A seal is needed between a robot's wrist housing and the cover over three spur gears, to keep grease in and water out to IP67. With the upper gear's axis as the origin and y pointing down, the cover's joint face spans x = ±62 and y = -62 to 166 mm with 26 mm corners, and its M6 screws stand at (±47, -48), (±47, 152) and (±52.5, 60); the housing has a 100 mm bearing seat at the origin, whose inner ring (up to 88 mm across) turns against the cover, and an 81 mm pocket at y = 120. The gears are 64 mm across at y = 0, 60 and 120, and 4,000 seals a year are wanted.

Both faces are milled flat, so a plain sheet gasket is enough. Nitrile rubber stands the grease. I choose 1 mm sheet, squeezed to about 0.8 mm by the six screws, and cut it with a steel-rule die, which makes the outline, holes and window in one stroke.

The outline follows the cover. The window is 90 mm wide and runs from y = -47 to 158, with 44 mm corners. It leaves 13 mm beside the gears. At the top the rubber overlaps the bearing's outer ring, which stands still against the cover, but stays clear of the turning inner ring.

The holes are 6.6 mm. The middle pair sits further out than the corner pairs, and there the rubber between hole and window is narrowest, at 7.5 - 3.3 = 4.2 mm. At the bottom the band is 8 mm wide, of which 5.5 mm lie on the housing below the pocket.

The model, in CadQuery:

```python
"""Cover gasket."""

import cadquery as cq

GASKET = 1
CLEARANCE = {3: 3.4, 4: 4.5, 5: 5.5, 6: 6.6, 8: 9, 10: 11, 12: 13.5, 16: 17.5, 20: 24}


def grid(xs, ys):
    return [(x, y) for x in xs for y in ys]


GEAR_COVER_SPOTS = grid((-47, 47), (-48, 152)) + grid((-52.5, 52.5), (60,))

GEAR_COVER_PLAN = (-62, -62, 62, 166, 26)  # the cover's joint face, where y points down


def oblong(x0, y0, x1, y1, radius):
    return (
        cq.Workplane("XY", origin=((x0 + x1) / 2, (y0 + y1) / 2, 0))
        .rect(x1 - x0, y1 - y0)
        .extrude(GASKET)
        .edges("|Z")
        .fillet(radius)
    )


blank = oblong(*GEAR_COVER_PLAN)
window = oblong(-45, -47, 45, 158, 44)
holes = cq.Workplane("XY").pushPoints(GEAR_COVER_SPOTS).circle(CLEARANCE[6] / 2).extrude(GASKET)

result = blank.cut(window).cut(holes)
```
